This shaft carries a motor's rotor and drives the first gear of a wheel drive. Positions run along the axis from the gearbox's joint face, positive towards the gears.
- Gear: 91 teeth, module 1, from 1 to 12 mm, at 54 mm centre distance.
- Bearings: a 6001 from -14 to -6 mm and a 6000 from -50 to -42 mm.
- A rotor hub with a 12 mm bore is pressed on between the bearings.
- A brake hub, bore 6 mm with a 2 mm keyway, sits from -65 to -57 mm. An encoder disc, bore 6 mm, sits from -95.5 to -88.5 mm.
- The gear end enters the gearbox through a 22 mm hole, with rotor and bearings already fitted.
- Torque is 0.75 N m, 2.1 N m at peak, at 3,200 rpm. The brake holds 0.4 N m.
- The gearbox is greased. 200 a year.

At 54 mm from a 91-tooth gear the pinion has 17 teeth. Its root is only 14.5 mm across, so a loose pinion on the 12 mm seat would have 1.25 mm of metal under the teeth. I cut the teeth in the shaft itself. Their 19 mm tips pass the 22 mm hole.

From the pinion the diameters only fall: 14, 12, 10 and 6 mm. Bearings, rotor hub, brake and encoder all go on from the same end, and the shoulders at -6 and -42 mm locate the two bearings.

The peak torque puts 2.1 / 0.0085 = 247 N on a tooth, about 75 MPa at the root over the 11 mm face. The pinion overhangs its bearing by 16.5 mm, which bends the 12 mm seat with some 26 MPa. Strength is ample, and wear decides the material: 42CrMo4, turned and hobbed, with the teeth induction-hardened and the seats ground. The brake's torque goes through a 2 mm key.

The model, in build123d:

```python
"""Motor shaft."""

import math
from functools import cache
from build123d import *

PINION_TEETH = 17
FAST_MODULE = 1
BACKLASH = 0.08
MOTOR_ROOM = -42
KEYS = {"gear": (6, 14, 3.5, 22), "wheel": (5, 32, 3, 81.5), "lay": (4, 10, 2.5, 6), "brake": (2, 6, 1.2, -61)}  # DIN 6885: width, length, depth, place
UP = (0, 0, 1)
LEFT = (1, 0, 0)
BACK = (0, 1, 0)
CUT = Mode.SUBTRACT


def spot(x, y, z, way=UP, along=None):
    """A place on a face: z stands out of it, x runs along a groove."""
    return Location(Plane((x, y, z), x_dir=along, z_dir=way))


def both(size, about=0):
    return (about + size, about - size)


def rounded_rectangle(w, h, r):
    with BuildSketch() as shape:
        RectangleRounded(w, h, r) if r else Rectangle(w, h)
    return shape.sketch


def prism(profile, axis, span, mode=Mode.ADD):
    """Extrudes a profile along an axis; it is drawn in (y, z), (x, z) or (x, y)."""
    plane, way = {"X": (Plane.YZ, LEFT), "Y": (Plane.XZ, BACK), "Z": (Plane.XY, UP)}[axis]
    extrude(Pos(Vector(way) * min(span)) * plane.location * profile, abs(span[1] - span[0]), dir=way, mode=mode)


def block(xs, ys, zs, r=0, axis="Z", mode=Mode.ADD):
    """A block between sizes, with its corners rounded about an axis."""
    us, vs, span = {"X": (ys, zs, xs), "Y": (xs, zs, ys), "Z": (xs, ys, zs)}[axis]
    prism(Pos(sum(us) / 2, sum(vs) / 2) * rounded_rectangle(abs(us[1] - us[0]), abs(vs[1] - vs[0]), r), axis, span, mode)


def polygon(points, r=0):
    with BuildSketch() as shape:
        with BuildLine():
            Polyline(*points, close=True)
        make_face()
        if r:
            fillet(shape.vertices(), r)
    return shape.sketch


def turned(points):
    """Revolves (diameter, z) points about z."""
    revolve(Plane.XZ * polygon([(d / 2, z) for d, z in points]), Axis.Z)


def gear_outline(module, teeth):
    """20 degree involute teeth, the first on +x."""
    pitch, press = module * teeth / 2, math.radians(20)
    base, tip, root = pitch * math.cos(press), pitch + module, pitch - 1.25 * module
    start, knee = max(base, pitch - 0.9 * module), pitch - 0.9 * module

    def half_angle(r):
        a = math.acos(min(base / r, 1))
        return (math.pi * module / 2 - BACKLASH) / (2 * pitch) + math.tan(press) - press - math.tan(a) + a

    def at(r, a):
        return (r * math.cos(a), r * math.sin(a))

    gap = math.pi / teeth
    radii = [start + (tip - start) * k for k in (0, 0.35, 1)]
    foot = min(half_angle(start) + 0.35 * module / root, gap - 0.1 * module / root)
    with BuildSketch() as outline:
        with BuildLine() as line:
            flank = [ThreePointArc(*[at(r, half_angle(r)) for r in radii], mode=Mode.PRIVATE)]
            if start > knee:
                flank.append(Line(at(start, half_angle(start)), at(knee, half_angle(start)), mode=Mode.PRIVATE))
            flank.append(RadiusArc(at(knee, half_angle(start)), at(root, foot), 0.45 * module, mode=Mode.PRIVATE))
            tooth = flank + [edge.mirror(Plane.XZ) for edge in flank]
            tooth.append(ThreePointArc(at(tip, -half_angle(tip)), at(tip, 0), at(tip, half_angle(tip)), mode=Mode.PRIVATE))
            tooth.append(ThreePointArc(at(root, foot), at(root, gap), at(root, 2 * gap - foot), mode=Mode.PRIVATE))
            add([edge.rotate(Axis.Z, 360 * k / teeth) for k in range(teeth) for curve in tooth for edge in curve.edges()])
        make_face(line.edges())
    return outline.sketch


def key_seat(name, d):
    width, _, depth, z = KEYS[name]
    return spot(d / 2 - depth, 0, z, LEFT, UP)


def keyway(name, d):
    with BuildSketch(Plane(key_seat(name, d))) as slot:
        SlotOverall(KEYS[name][1], KEYS[name][0])
    extrude(slot.sketch, d, mode=CUT)


MOTOR_SHAFT = [(5, -95), (6, -94.5), (6, -50), (9.4, -50), (10, -49.7), (10, MOTOR_ROOM), (11.4, MOTOR_ROOM), (12, MOTOR_ROOM + 0.3), (12, -6), (14, -6), (14, 1), (19, 1), (19, 12)]
MOTOR_PINION_Z = (1, 12)


def shaft(outline):
    turned([(0, outline[0][1]), *outline, (0, outline[-1][1])])


def cut_teeth(module, teeth, zs):
    block(both(30), both(30), zs, mode=CUT)
    prism(gear_outline(module, teeth), "Z", zs)


@cache
def make_motor_shaft():
    with BuildPart() as part:
        shaft(MOTOR_SHAFT)
        cut_teeth(FAST_MODULE, PINION_TEETH, MOTOR_PINION_Z)
        keyway("brake", 6)
    return part.part


result = make_motor_shaft()
```
